The driver turns a piston's 6.26 mm stroke into the swing of two gripper jaws. Its underside, the datum, rests on a 7 mm rod with an M3 thread and two flats 5.5 mm apart, 1.4 mm long. Each jaw arm is 5 mm thick with a 5 mm roller on both sides, whose 6.2 × 0.5 mm flange lies against the arm. Roller centres stand 6.95 mm either side of centre and 11.37 mm up when shut, 4.42 and 8.85 mm when open. A 26 mm bore surrounds the driver and can take side thrust. Room above is 19.8 mm, and 7.6 mm either way through the thickness. At 8 bar the rod pushes 393 N or pulls 362 N, sometimes all on one jaw. Annual need: 4,000.

From shut to open the roller centre moves equally inward and down in the driver, so straight slots at 45° fit both ends. They are 5.04 mm wide and open outward to take the rollers.

At 45° a one-sided grip thrusts sideways as hard as the rod pulls. The ends are therefore round, 25.97 mm across and 11.2 mm high, and slide in the bore.

The body is 14 mm thick with a 6.2 mm gap for arm and flanges, which leaves two 3.9 mm cheeks. Each slot ends in a wider pocket where the grinding wheel runs out. The neck between the pockets is 2.8 mm wide; 362 N on one jaw bends it to about 340 MPa. I mill it from 16MnCr5 flat bar, case-harden it, and grind slots and ends.

Two lugs below straddle the rod's flats with 0.1 mm to spare, so the rod can find its own centre before the screw is tightened.

The model, in CadQuery:

```python
"""Slotted driver."""

from math import cos, radians, sin
import cadquery as cq

EDGE = 0.3  # broken edges and lead-ins
RUN = 0.03
MOUTH_D = 26
PIVOT_X = 16.3
PIVOT_Z = 72
JAW_T = 5
ARM = 13
ARM_DROP = 42
OVERCLOSE, SWING = 2, 20  # shut, each jaw stands 2 degrees past parallel
ROLLER_D = 5
FLANGE_T = 0.5
ROLLER_PLAY = 0.05
DRIVER_Z, DRIVER_D, DRIVER_T, DRIVER_LAND, DRIVER_EDGE = 51.6, MOUTH_D - RUN, 14, 11.2, 1
DRIVER_H, DRIVER_BASE, HORN_W, GAP_R = 17, 5, 12, 0.5  # the horn ends where the rollers can still come down past it
DRIVER_GAP = JAW_T + 2 * (FLANGE_T + 2 * ROLLER_PLAY)
SLOPE, GUIDE_W, GUIDE_RUNOUT = 45, ROLLER_D + 0.04, 0.8
POCKET_W, POCKET_R = 5.2, 2.1  # each slot ends in a wider pocket, where the grinding wheel runs out and leaves no step
LUG_D, LUG_H, LUG_GAP = 12, 1.2, 5.6  # two lugs take the rod's flats, with room for the rod to find its centre
DRIVER_HOLE_D, SCREW_SEAT_D, SCREW_SEAT_Z = 3.4, 6, 2.4


def drive_pin(opened):
    """Centre (x, z) of the drive pin of the jaw at +X, opened by so many degrees from shut."""
    drop = radians(ARM_DROP + OVERCLOSE - opened)
    return PIVOT_X - ARM * cos(drop), PIVOT_Z - ARM * sin(drop)


(PIN_X, PIN_Z), (PIN_OPEN_X, PIN_OPEN_Z) = drive_pin(0), drive_pin(SWING)
GUIDE_IN = (PIN_X - PIN_OPEN_X) / cos(radians(SLOPE)) + GUIDE_RUNOUT  # the middle of the pocket, from the shut pin
UP = (True, True, False)

driver = (
    cq.Workplane("XY")
    .circle(DRIVER_D / 2)
    .extrude(DRIVER_LAND)
    .edges("%CIRCLE")
    .chamfer(EDGE)
    .intersect(cq.Workplane("XY").box(MOUTH_D, DRIVER_T, DRIVER_LAND, centered=UP))
    .union(cq.Workplane("XY").box(HORN_W, DRIVER_T, DRIVER_H, centered=UP))
    .faces(">Z")
    .edges("|Y")
    .chamfer(DRIVER_EDGE)
    .union(cq.Workplane("XY").circle(LUG_D / 2).extrude(-LUG_H))
)

# the gap for the jaws' arms, and the lead-ins of both gaps
arm_gap = (
    cq.Workplane("YZ")
    .moveTo(-DRIVER_GAP / 2 + GAP_R, DRIVER_BASE)
    .lineTo(DRIVER_GAP / 2 - GAP_R, DRIVER_BASE)
    .tangentArcPoint((GAP_R, GAP_R))
    .lineTo(DRIVER_GAP / 2, DRIVER_H - EDGE)
    .lineTo(DRIVER_GAP / 2 + EDGE, DRIVER_H)
    .lineTo(-DRIVER_GAP / 2 - EDGE, DRIVER_H)
    .lineTo(-DRIVER_GAP / 2, DRIVER_H - EDGE)
    .lineTo(-DRIVER_GAP / 2, DRIVER_BASE + GAP_R)
    .tangentArcPoint((GAP_R, -GAP_R))
    .close()
    .extrude(MOUTH_D, both=True)
)
lug_gap = (
    cq.Workplane("YZ")
    .polyline(
        [
            (-LUG_GAP / 2 - EDGE, -LUG_H),
            (LUG_GAP / 2 + EDGE, -LUG_H),
            (LUG_GAP / 2, -LUG_H + EDGE),
            (LUG_GAP / 2, 0),
            (-LUG_GAP / 2, 0),
            (-LUG_GAP / 2, -LUG_H + EDGE),
        ]
    )
    .close()
    .extrude(MOUTH_D, both=True)
)
driver = driver.cut(arm_gap).cut(lug_gap)

# The guide slots rise outward and are open there, to take the rollers
along_x, along_z = cos(radians(SLOPE)), sin(radians(SLOPE))
pocket = cq.Plane(
    origin=(PIN_X - GUIDE_IN * along_x, 0, PIN_Z - DRIVER_Z - GUIDE_IN * along_z),
    xDir=(along_x, 0, along_z),
    normal=(0, -1, 0),
)
guide = (
    cq.Workplane(pocket)
    .rect(GUIDE_IN + MOUTH_D / 2, GUIDE_W, centered=(False, True))
    .extrude(DRIVER_T, both=True)
    .union(cq.Workplane(pocket).slot2D(POCKET_W, 2 * POCKET_R, 90).extrude(DRIVER_T, both=True))
)
driver = driver.cut(guide).cut(guide.mirror("YZ"))

driver = (
    driver.copyWorkplane(cq.Workplane("XY", origin=(0, 0, DRIVER_BASE + GAP_R)))
    .pushPoints([(0, 0)])
    .cboreHole(DRIVER_HOLE_D, SCREW_SEAT_D, DRIVER_BASE + GAP_R - SCREW_SEAT_Z)
)

result = driver
```
